Before a stamping die cuts, its 1 mm strip must be pulled into exact place by a hole pierced earlier, 12.97 mm in diameter. Design the pin that does this; a die has three, which makes 36 a year. It hangs in a 30 mm plate with a 13 mm bore, counterbored 17 x 5 at the top, under a flat hard plate. Measured down from the top of that bore, the die face is at 110 when the strip is first clamped on it, and the ram then goes 25 further. The pin must be fully in the strip at that first moment. Once the ram is 15 mm higher it must be clear of the strip, whose top has by then risen to 5.5 mm above the die. The die has a 13.12 mm hole beneath. The feeder may be out by 2 mm.

Length decides this pin. It is 117 mm long with a 5 mm nose, so the full diameter ends at 112, 2 mm below the die face when the strip is clamped. The tip is then 7 mm down, and leaves the raised strip after 12.5 mm of ram travel, inside the 15 allowed.

The nose tapers from 12.9 to 7.9 mm, so it catches a hole that is up to 2.5 mm out. The 12.9 mm shank has 0.035 mm a side in the pierced hole: close location without jamming.

In the plate the pin measures 13.015, a press fit of 0.015. The 16 x 5 head fills the counterbore's depth, so the hard plate holds it down and the pin can't drop or rise.

The strip rubs on it at every stroke, so it is O1, turned, hardened to 58 HRC and ground, with a run-out under the head for the wheel. That groove is 0.3 mm deep and runs 1.7 mm down from the head itself. Started only 0.29 mm lower, it would leave a ring of full shank size there, which the wheel can't finish and which could keep the head off its seat. A 0.2 mm radius in the corner under the head spares the hardened pin a sharp notch; it ends at 12.8 mm diameter, inside the 13 mm bore, so the head still seats flat.

CAD program (CadQuery, mm):

```python
"""Pilot."""

import math

import cadquery as cq

PRESS = 0.015
RELIEF, RELIEF_R = 0.3, 1  # run-outs at ground shoulders
CORNER_R = 0.2  # in the run-out's corner under the head; ends inside the plate's bore
BASE_T = 40
PARALLEL_H = 120
LOWER_T = 60
DAYLIGHT = 190
Z_PARALLEL = BASE_T + PARALLEL_H
Z_LOWER = Z_PARALLEL + LOWER_T
Z_UPPER = Z_LOWER + DAYLIGHT
CENTRE_D = 13
DIE_BACKING_T = 18
DIE_T = 42
PUNCH_PLATE_T = 30
PUNCH_BACKING_T = 20
FACE_H = DIE_BACKING_T + DIE_T
Z_FACE = Z_LOWER + FACE_H
Z_HEADS = Z_UPPER - PUNCH_BACKING_T
PILOT_L, PILOT_NOSE, PILOT_D = Z_HEADS - Z_FACE + 7, 5, CENTRE_D - 0.1
HEAD_T = 5
HEAD_RIM = 3
PILOT_SHANK = [((CENTRE_D + PRESS) / 2, PUNCH_PLATE_T), (PILOT_D / 2, PUNCH_PLATE_T),
               (PILOT_D / 2, PILOT_L - PILOT_NOSE), ((PILOT_D - PILOT_NOSE) / 2, PILOT_L)]

d = CENTRE_D
shank = PILOT_SHANK

head = (d + HEAD_RIM) / 2
shank_r = shank[0][0]
relief_r = shank_r - RELIEF
relief_z = -HEAD_T - RELIEF_R  # the groove's floor is straight from the head to here
relief_end = relief_z - math.sqrt(RELIEF_R**2 - (RELIEF_R - RELIEF) ** 2)  # where its round end meets the shank's surface

result = (
    cq.Workplane("XZ")
    .lineTo(head, 0)
    .lineTo(head, -HEAD_T)
    .lineTo(relief_r + CORNER_R, -HEAD_T)
    .tangentArcPoint((relief_r, -HEAD_T - CORNER_R), relative=False)
    .lineTo(relief_r, relief_z)
    .tangentArcPoint((shank_r, relief_end), relative=False)
    .polyline([(r, -depth) for r, depth in shank], includeCurrent=True)
    .lineTo(0, -PILOT_L)
    .close()
    .revolve(360, (0, 0, 0), (0, 1, 0))
)
```
